Six supports hold up the plastic roof of a robot's shell and the sheet-metal tower on top of it. Each stands on an 8 mm aluminium plate, whose upper face is the datum.

From below, a countersunk M5 screw 20 mm long comes through the plate. The roof's underside is at 45 mm; it is ABS, 4 mm thick, with an 11 mm hole over each support. The tower's 1.5 mm lip lies on the roof and is held down by an M5 screw from above.

Somebody may lean on the roof with 300 N over one support. ABS creeps under a clamped screw, so the tower's screw must stay tight for years without squeezing it. The shell comes off for service. 300 a year.

The tower's screw must clamp metal on metal. So the pillar has a shoulder at 45 mm on which the roof lies, and a spigot 10 mm across that goes on through the roof's hole, 4.3 mm high. The screw pulls the lip down onto the spigot, and the plastic is not squeezed. A spigot of 4 mm, like the roof itself, has no height to spare: where the roof is 0.1 mm thicker, the lip lands on the ABS first, and the screw clamps plastic that creeps. The shell's designer is asked to keep the roof to 4.2 mm at most round its holes; the spigot, turned to ± 0.1 mm, is never lower than that. A roof of 4 mm has 0.3 mm of play under the lip, and the shell's own screws hold it down. The hole leaves 0.5 mm all round for the shell's tolerances.

The body is 20 mm across. After its chamfer the shoulder bears on a ring from 11 to 19 mm, 188 mm², so 300 N press the ABS with 1.6 MPa.

Both ends have M5 threads 14 mm deep. The lower screw reaches 12 mm in, and 12.8 mm of solid metal stays between the drilled holes. Round, with everything on one axis, it is a quick lathe part from 6061 bar.

CAD program (build123d, mm):

```python
"""Shell pillar. The shell lies on its shoulder; the screw clamps the tower on its spigot and spares the plastic"""

from build123d import *

LEAD_IN = 0.5
SHELL_WALL = 4
SHELL_TOP = 284
ROOF = SHELL_TOP - SHELL_WALL
PILLAR_D = 20
PILLAR_SPIGOT = 10
SPIGOT_RISE = 0.3  # above a roof of nominal thickness, so that the tower's lip never clamps the plastic
PILLAR_THREAD = 14
SIDE_TOP = 227
BASE_T = 8
BASE_Z = SIDE_TOP + BASE_T
PILLAR_L = ROOF - BASE_Z
CUT = Mode.SUBTRACT


def rims(part, *circles):
    """The circular edges (diameter, z) about the z axis."""
    round_ones = part.edges().filter_by(GeomType.CIRCLE)
    return [e for e in round_ones for d, z in circles if abs(2 * e.radius - d) < 1e-3 and (e.arc_center - Vector(0, 0, z)).length < 1e-3]


def half_section(*steps):
    """The half section of a round piece, from its corners (diameter, z)."""
    with BuildSketch(Plane.XZ) as section:
        with BuildLine():
            Polyline([(d / 2, z) for d, z in steps], close=True)
        make_face()
    return section.sketch


top = PILLAR_L + SHELL_WALL + SPIGOT_RISE
with BuildPart() as pillar:
    revolve(half_section((0, 0), (PILLAR_D, 0), (PILLAR_D, PILLAR_L), (PILLAR_SPIGOT, PILLAR_L), (PILLAR_SPIGOT, top), (0, top)), Axis.Z)
    chamfer(rims(pillar, (PILLAR_D, 0), (PILLAR_D, PILLAR_L), (PILLAR_SPIGOT, top)), LEAD_IN)
    for z, s in ((0, 1), (top, -1)):
        revolve(half_section((0, z), (5, z), (5, z + s * PILLAR_THREAD), (4.2, z + s * PILLAR_THREAD), (4.2, z + s * (PILLAR_THREAD + 3)), (0, z + s * (PILLAR_THREAD + 4.25))), Axis.Z, mode=CUT)

result = pillar.part
```
